Please design one landing skid, used left and right, 60,000 a year. It lies in a plane leaning 6 degrees. In that plane x runs aft and heights are from the ground.

Two sockets, bored 28.1 mm and 46 mm deep, take its ends. The front end is at x -351, height 442, and its leg runs 9 degrees forward on the way down. The rear end is at x 244, height 539, running 19 degrees aft. An M5 bolt crosses each socket 28 mm from the end, square to the plane. Clamps for a 28 mm tube grip both legs at height 207, 35 mm up and down.

A spreader throws grain past the skid 68 to 87 mm above ground. The skid's two crossings of that band nearest the spreader each get a 66 mm rubber sleeve, which needs a straight piece.

A hard landing puts 743 N on each foot. The ground is ridged soil.

The sockets and clamps call for 28 mm tube, so the whole skid is one length, bent to shape with no joints. I use 6061 with a 2 mm wall, bend it soft to a 75 mm radius, then solution-treat and quench it, true it up on a gauge, and age it to T6. Ageing alone would leave it soft.

A straight runner would rock on a ridge under its middle. This one touches down on two short feet, each with 45 to 50 mm of level tube, and rises to a centre line 134 mm high between them. The two slopes cross the band of flying grain. Each keeps at least 90 mm straight for its sleeve. The legs cross the band too, farther out and in their bends, where no sleeve fits, so grain will wear their paint there.

The foot's force acts at most 125 mm from the leg: 743 × 0.125 = 93 N m. The tube's section modulus is 992 mm³, so the stress is 94 MPa, well inside T6. The 5.3 mm bolt holes lie square to the plane, on the neutral line of that bending.

The part in CadQuery (millimetres):

```python
"""Skid, drawn flat: x aft, y up its leaning plane from the ground. SKID_PATH has plumb heights; skid_line() turns them into lengths up the plane."""

from math import cos, radians
import cadquery as cq

SKID_D = 28
SKID_WALL = 2
SKID_BEND = 75
SKID_LEAN = 6
SKID_PATH = [(-351, 440), (-419, 14), (-252, 14), (-148, 133), (118, 133), (238, 14), (424, 14), (244, 536)]
SOCKET_BOLT = 28


def skid_line():
    return [cq.Vector(x, z / cos(radians(SKID_LEAN)), 0) for x, z in SKID_PATH]


line = skid_line()
path = cq.Wire.makePolygon(line).fillet(SKID_BEND)
skid = (
    cq.Workplane(cq.Plane(origin=line[0], normal=line[1] - line[0]))
    .circle(SKID_D / 2)
    .circle(SKID_D / 2 - SKID_WALL)
    .sweep(path)
)

spots = []
for top, foot in (line[:2], line[:-3:-1]):
    spot = top + (foot - top).normalized() * SOCKET_BOLT
    spots.append((spot.x, spot.y))
skid = skid.cut(cq.Workplane("XY").pushPoints(spots).circle(5.3 / 2).extrude(20, both=True))

result = skid
```
